- Carries two wheels, one on each side of a small steel bogie that runs inside a patient hoist's track.
- Bogie: 22 mm wide, with a reamed 8 mm bore.
- On each side, from the bogie outward: a 2.5 mm spacer, a 7 mm wide ball bearing with an 8 mm bore, and another 2.5 mm spacer. The stack ends 23 mm from the middle and must be kept there.
- Each wheel carries 266 N in use, and about 1.1 kN if the hoist's safety stop catches a falling load.
- The track's walls allow 27 mm from the middle on each side.
- Wheels are changed by hand, without a press.
- 480 a year.

The bearings turn, so the axle can stand still and be a plain slip fit: 7.98 mm through the 8 mm bores. It then pushes out by hand.

Each end has a groove 6 mm in diameter for a standard E-clip. The groove starts at 23.2 mm, which leaves 0.2 mm of play beyond the stack. At 51 mm overall the ends stand 25.5 mm from the middle, inside the 27 allowed. The clip grooves lie outboard of the wheels, where no bending reaches them.

The worst bending is at the bogie's face, 6 mm from the bearing's middle: 1.1 kN x 6 mm / 50 mm³ = 132 MPa. Tempered 42CrMo4 bar takes that well even if a wheel on the other side lifts and doubles the load. It is turned complete from bar and blackened, which adds hardly any thickness to the fit.

The model, in build123d:

```python
"""Wheel axle."""

from build123d import *

CLIP_GROOVE = {6: 0.75, 8: 1.05, 12: 1.35}  # DIN 6799: diameter and width
BOGIE = (22, 54, 32)
WHEEL_SPACER = 2.5
AXLE_HALF = 25.5
AXLE_CLIP = BOGIE[0] / 2 + 2 * WHEEL_SPACER + 7.2


def outline(*corners, plane=Plane.XY):
    """A face through corners (x, y) or (x, y, radius)."""
    with BuildSketch(plane) as sketch:
        with BuildLine():
            Polyline(*[corner[:2] for corner in corners], close=True)
        make_face()
        for x, y, radius in (corner for corner in corners if len(corner) == 3):
            fillet(sketch.vertices().sort_by_distance((x, y))[0], radius)
    return sketch.sketch


def half_section(*steps):
    """The half section of a turned piece through (diameter, z)."""
    return outline(*[(d / 2, z) for d, z in steps], plane=Plane.XZ)


d = 7.98
half = AXLE_HALF
clip = AXLE_CLIP
groove = 6

width = CLIP_GROOVE[groove]
end = [(d, clip), (groove, clip), (groove, clip + width), (d, clip + width), (d, half - 0.4), (d - 0.8, half), (0, half)]
with BuildPart() as axle:
    revolve(half_section(*[(a, -z) for a, z in reversed(end)], *end), Axis.Z)

result = axle.part
```
